This is the right-hand wall of the battery and fuse compartment in a small driverless vehicle, and a hand must reach through it to the battery's plug and a row of fuses spread over about 230 mm. It stands between a floor and a roof plate 96 mm apart, which have 5.5 mm holes at -110, 0 and 110 mm from the wall's middle, 13 mm in from its outer face; the end walls leave 306 mm between them, and each carries a foam strip that presses on this wall's inner face at its end. A gasketed cover, 286 x 86 mm, closes the opening with M5 screws at -135, 0 and 135 mm, 37 mm above and below mid-height. The wall may have to carry 490 N from the roof, sees spray, and is needed 50 times a year.

The wall has to join two plates and hold a removable cover, so I make it a channel: one 2 mm aluminium sheet, laser-cut, with a 22 mm flange bent inward at top and bottom. The flanges give the plates' screws something to pull on. Nobody can hold a nut inside a closed compartment, so all twelve screw points get 6.4 mm holes for self-clinching M5 nuts.

At 305 mm long it has 0.5 mm of play at each end, and the foam strips keep spray out of these gaps. The opening is 250 x 60 mm, which leaves the cover a rim of 18 mm at the ends and 13 mm above and below for its gasket. Beside the opening two strips of 27.5 mm remain, and 490 N on 2 x 27.5 x 2 mm² is 4.5 MPa. The angle over the opening, 18 mm of web and the 22 mm flange, works harder. With the 490 N spread along the wall by the roof plate, it bends over 250 mm with 490/305 x 250²/8 = 12,550 N mm. Through the two nut holes at its middle its section modulus is about 104 mm³, which gives 121 MPa. The sheet is 5052-H32, which yields at about 190 MPa, so it holds. The cover's upper and lower screws sit on the flat of the web, clear of the bends. The laser leaves the opening's edges sharp, and a hand goes through them, so I have the cut sheet tumbled before it is bent, which blunts them on both faces. Powder coating covers the sheet.

CAD program (OpenSCAD, mm):

```openscad
// Door wall, lying on its outer face: x runs along it from its middle, y up from mid-height, and z from the outer face into the compartment.

$fn = 96;
eps = 0.01;

SIDES = [1, -1];
CLINCH_HOLE = 6.4;
SHEET = 2;
BEND_R = 2;
BEND_OUT = SHEET + BEND_R;
FLOOR_Z = 77;  // the faces of the two plates that look at each other
ROOF_Z = 173;
BAY_H = ROOF_Z - FLOOR_Z;
BAY_X = 155;
FLANGE = 22;  // wall flanges, and their nuts from the wall's outside
NUT_IN = 13;
WALL_L = 2 * (BAY_X - SHEET - 0.5);
WALL_NUTS = [-110, 0, 110];
DOORWAY = [250, 60];  // a hand goes through: the cut sheet is tumbled before it is bent, to blunt the edges
DOORWAY_R = 6;
DOOR_SCREW_X = [-135, 0, 135];
DOOR_SCREW_Z = 37;

// A trough's filled section, its lower corners of radius r about the centres of the bends.
module trough(r, top) {
    bend_y = BAY_H / 2 - BEND_OUT;
    hull() {
        for (s = SIDES)
            translate([s * bend_y, BEND_OUT]) circle(r);
        translate([-bend_y - r, BEND_OUT])
            square([2 * (bend_y + r), top - BEND_OUT]);
    }
}

// The sheet with its two flanges bent up.
module bent_sheet() {
    rotate([90, 0, 90])
        linear_extrude(WALL_L, center = true)
            difference() {
                trough(BEND_OUT, FLANGE);
                trough(BEND_R, FLANGE + eps);
            }
}

module door_cuts() {
    offset(r = DOORWAY_R)
        square([DOORWAY[0] - 2 * DOORWAY_R, DOORWAY[1] - 2 * DOORWAY_R], center = true);
    for (x = DOOR_SCREW_X, s = SIDES)
        translate([x, s * DOOR_SCREW_Z]) circle(d = CLINCH_HOLE);
}

difference() {
    bent_sheet();
    for (x = WALL_NUTS)
        translate([x, 0, NUT_IN])
            rotate([90, 0, 0])
                cylinder(d = CLINCH_HOLE, h = BAY_H + 2 * eps, center = true);
    translate([0, 0, -eps])
        linear_extrude(SHEET + 2 * eps) door_cuts();
}
```
